An encoder's shaft is fixed rigidly to a motor shaft at 3000 rpm. Its body needs a link to the motor's end shield that stops it turning, since any twist is a position error, yet doesn't load the encoder's bearings.

Take the shaft axis as centre. The shield has two posts with M3 threads at 35 mm, left and right. The encoder has two M3 threads at 22 mm, above and below, in feet 1.5 mm high that face the shield. Posts and feet are 7 mm across at their ends, which lie in the same plane but for the link's thickness. A 12 mm shaft passes through the middle. Allow for 0.03 mm of run-out in any direction and 0.25 mm of growth along the axis.

Three 5.5 mm pillars stand at 34.5 mm radius, at 90°, 235° and 305° from the right-hand post. The shield's rim, 81 mm across inside, surrounds them and the link. It is warm there, up to 114 °C. Quantity: 3,000 a year.

Stiff in rotation and soft everywhere else suggests thin leaves that lie along the direction of the torque. I laser cut the whole link from 0.3 mm hard 301 strip, so it has no joints of its own to slip.

A wide cross forms the middle, with a 16 mm hole for the shaft. Slits 1.5 mm wide free a leaf 1 mm wide at each of the four screws, with the screw's eye halfway along it. From eye to root is 11.5 mm.

Along its length a half leaf has 193,000 × 0.3/11.5 = 5000 N/mm. Sideways it has 12 × 193,000 × 0.025/11.5³ = 38 N/mm. The left and right pair yields to horizontal run-out, the other pair to vertical. Four half leaves at 0.03 mm push back with under 5 N. Growth along the axis bends the 0.3 mm thickness, which is softer still.

The eyes are 7 mm across, to seat the screw heads, and their corners are rounded. The plate's own outer corners reach 39.6 mm from the centre, 0.9 mm short of the rim.

The model, in OpenSCAD:

```openscad
// Spring plate. A stiff cross between two crossed pairs of leaves. Each pair bends one way to run-out, and carries torque along its length.

$fn = 96;

close_3 = 3.2;
arm_r = 35;
arm_t = 0.3;
arm_bore = 16;
arm_eye_d = 7;
leaf_l = 15;
leaf_w = 1;
leaf_slit = 1.5;
leaf_root = 4;
encoder_screw_r = 22;

corner_r = 2;
eye_fillet = 0.6;
eps = 0.01;

pairs = [[arm_r, 0], [encoder_screw_r, 90]];

module rounded_rectangle(x, y, r) {
    hull()
        for (i = [-1, 1], j = [-1, 1])
            translate([i * (x / 2 - r), j * (y / 2 - r)])
                circle(r);
}

// Puts its children at both ends of each pair, with x pointing outwards.
module at_eyes() {
    for (p = pairs, side = [0, 180])
        rotate(p[1] + side)
            translate([p[0], 0])
                children();
}

// Room for the leaf to bend and for the eye to move.
module clearance() {
    translate([-(leaf_w + leaf_slit) / 2, 0])
        hull()
            for (j = [-1, 1])
                translate([0, j * (leaf_l - leaf_slit / 2)])
                    circle(d = leaf_slit);
    circle(arm_eye_d / 2 + leaf_slit);
}

// Fillet in one corner between the eye and the leaf.
module eye_corner() {
    x = leaf_w / 2 + eye_fillet;
    y = sqrt(pow(arm_eye_d / 2 + eye_fillet, 2) - x * x);
    difference() {
        polygon([[0, 0], [x, y], [0, y]]);
        translate([x, y])
            circle(eye_fillet);
    }
}

module leaf() {
    square([leaf_w, 2 * leaf_l], center = true);
    circle(d = arm_eye_d);
    for (i = [0, 1], j = [0, 1])
        mirror([i, 0])
            mirror([0, j])
                eye_corner();
}

module outline() {
    difference() {
        union() {
            difference() {
                for (p = pairs)
                    rotate(p[1])
                        rounded_rectangle(2 * p[0] + leaf_w, 2 * (leaf_l + leaf_root), corner_r);
                at_eyes() clearance();
            }
            at_eyes() leaf();
        }
        at_eyes() circle(d = close_3);
        circle(d = arm_bore);
    }
}

linear_extrude(arm_t)
    outline();
```
